Eight intermediate wheels in each capping head, 480 a year, pass the drive between spindle gears so that all spindles turn the same way at 1:1, at up to 60 rpm in grease. Each runs between two aluminium plates 10 mm thick with 4 mm reamed holes; taking the lower plate's top face as zero, the upper plate begins at 42 mm, and four gears of 42CrMo4, module 0.7 with 18 teeth, stand around the wheel at 12.73 mm between centres. Their 9 mm long teeth start at 6 mm and may rise by 8.5 mm while running, and if a spindle jams, the wheel may have to carry 4.3 N m from one gear to the one opposite.

To keep the ratio at 1:1 the wheel has the same 18 teeth of module 0.7 as its neighbours. Their teeth travel between 6 and 23.5 mm, so these run from 5 to 24 mm and never lose any of the mesh.

Shaft and teeth are one piece of 17-4PH, turned from both ends and hobbed. It is strong as sold and unlike the 42CrMo4 it runs against, which makes galling less likely. The 8 mm shank lies below the 10.85 mm tooth root, so the hob can run out at both ends.

The journals are 3.95 mm, with 0.05 mm of play, and reach 6 mm into each plate. The shoulders leave 0.3 mm of end play. In a jam two tooth forces of 683 N add up, and the lower journal takes 72% of them, 980 N. At 3 mm from the shoulder, over a section modulus of 6.05 mm³, that is about 490 MPa, against a yield above 700 MPa.

CAD program (CadQuery, mm):

```python
"""Idler."""

from math import acos, cos, degrees, radians, sin, tan
import cadquery as cq

CASE = (186, 92, 62)
CASE_Z = 190
CASE_FLOOR = 20
LID_Z = CASE_Z + CASE[2]
TAIL_D = 4
GEAR_FLOOR = CASE_Z + CASE_FLOOR
MODULE = 0.7
TEETH = 18
GEAR_D = MODULE * (TEETH + 2)
JOURNAL = 6
IDLER_TEETH = (5, 24)
IDLER_SHANK = 8
PLAY = 0.05


def polar(radius, angle):
    return radius * cos(radians(angle)), radius * sin(radians(angle))


def shaft(start, *steps, edge=0.4):
    """A stepped shaft with chamfered ends; each step is (diameter, where it ends)."""
    corners = []
    for d, end in steps:
        corners += [(d / 2, corners[-1][1] if corners else start + edge), (d / 2, end)]
    r, end = corners.pop()
    profile = [(0, start), (steps[0][0] / 2 - edge, start), *corners, (r, end - edge), (r - edge, end), (0, end)]
    return cq.Workplane("XZ").polyline(profile).close().revolve(360, (0, 0, 0), (0, 1, 0))


def cut_teeth(body, z):
    """Involute gaps of 20 degrees, a tooth on +x."""
    pitch_r = MODULE * TEETH / 2
    base_r, root_r = pitch_r * cos(radians(20)), pitch_r - 1.25 * MODULE

    def flank(r, side=1):
        angle = acos(min(1, base_r / r))
        return polar(r, side * (90 / TEETH + degrees(tan(angle) - angle - tan(radians(20))) + 20))

    gap = (
        cq.Workplane("XY", origin=(0, 0, z[0]))
        .moveTo(*flank(root_r, -1))
        .lineTo(*flank(root_r))
        .lineTo(*flank(base_r))
        .threePointArc(flank(pitch_r), flank(GEAR_D / 2))
        .lineTo(GEAR_D / 2 + 1, 0)
        .lineTo(*flank(GEAR_D / 2, -1))
        .threePointArc(flank(pitch_r, -1), flank(base_r, -1))
        .close()
        .extrude(z[1] - z[0])
    )
    for k in range(TEETH):
        body = body.cut(gap.rotate((0, 0, 0), (0, 0, 1), 360 * (k + 0.5) / TEETH))
    return body


room = LID_Z - GEAR_FLOOR
idler = shaft(-JOURNAL, (TAIL_D - PLAY, 0), (IDLER_SHANK, IDLER_TEETH[0]), (GEAR_D, IDLER_TEETH[1]),
              (IDLER_SHANK, room - 0.3), (TAIL_D - PLAY, room + JOURNAL))

result = cut_teeth(idler, IDLER_TEETH)
```
